Please design the side plate of the central cable duct in the middle bay of a 150 t flatbed transporter. Take the bay's centre at floor level as datum. The plate stands upright along the vehicle between two cross girders, whose facing sides are at y = ±567.3 mm. The deck's underside is at z = 845.95 and the duct floor's top at z = 327.7. Beyond the girders, 25.4 mm webs continue the same line, with their inner faces 249.1 mm from the centreline.

The deck puts up to 90 kN on the plate, spread along its length. Battery leads must cross it in a band 296 mm wide and 52 mm high, centred at y = 0 and 40 mm below the deck. Allow 12 mm of rubber at each side of the band and 9 mm below it. The vehicle works indoors and the frame is painted. We need 24 a year.

The plate has to carry the deck's load to the two cross girders and still let a wide band of leads through near the top. I cut it from 25.4 mm S355, so it continues the neighbouring webs at the same thickness. It measures 1134.6 x 518.25 mm and fills the space between the girders, deck and floor, with all four edges there to weld.

The leads pass through a notch 320 mm wide and 75 mm deep in the top edge, which is the band plus its rubber. Because the notch is open at the top, the rubber and leads sit right up under the deck. Its lower corners have a 20 mm radius to avoid a sharp notch in a loaded plate. Beside it, 814.6 mm of edge still supports the deck: 90 kN / (814.6 x 25.4) = 4.4 MPa. The duct floor has nothing under it, so the plate works as a beam between the girders. Taken as simply supported, it sees 90 kN x 1.1346 m / 8 = 12.8 kN m at the notch, where 443.25 mm of depth is left: 12.8 kN m / (25.4 x 443.25² / 6) = 15 MPa, against a yield of 345 MPa. Plasma cutting makes the whole outline in one pass, and the plate needs no machining.

The part in build123d (millimetres):

```python
"""Centre web, drawn lying flat from a lower corner.

x runs along the vehicle from the girder face at y = -567.3, y runs up from the duct floor's top
at z = 327.7, and z goes through the thickness.
"""

from build123d import *

DECK_TOP, HEM = 875, 315
MAT_T = 10
DECK_T = 19.05
FLANGE_T = 12.7
WEB_T = 25.4
DECK_Z = DECK_TOP - MAT_T - DECK_T
FLOOR_Z = HEM + FLANGE_T
WALL_H = DECK_Z - FLOOR_Z
GIRDER_IN = 580
NOTCH_DEEP = 75
NOTCH_R = 20
BATTERY_WAY = (320, 52)


def window(points, size, r):
    with Locations(*points):
        RectangleRounded(*size, r, mode=Mode.SUBTRACT)


def span(x0, x1, y0, y1):
    with Locations(((x0 + x1) / 2, (y0 + y1) / 2)):
        Rectangle(x1 - x0, y1 - y0)


y0 = WEB_T / 2 - GIRDER_IN
y1 = GIRDER_IN - WEB_T / 2
notches = [(0, BATTERY_WAY[0])]

with BuildPart() as web:
    with BuildSketch():
        span(0, y1 - y0, 0, WALL_H)
        for y, width in notches:
            window([(y - y0, WALL_H)], (width, 2 * NOTCH_DEEP), NOTCH_R)
    extrude(amount=WEB_T)

result = web.part
```
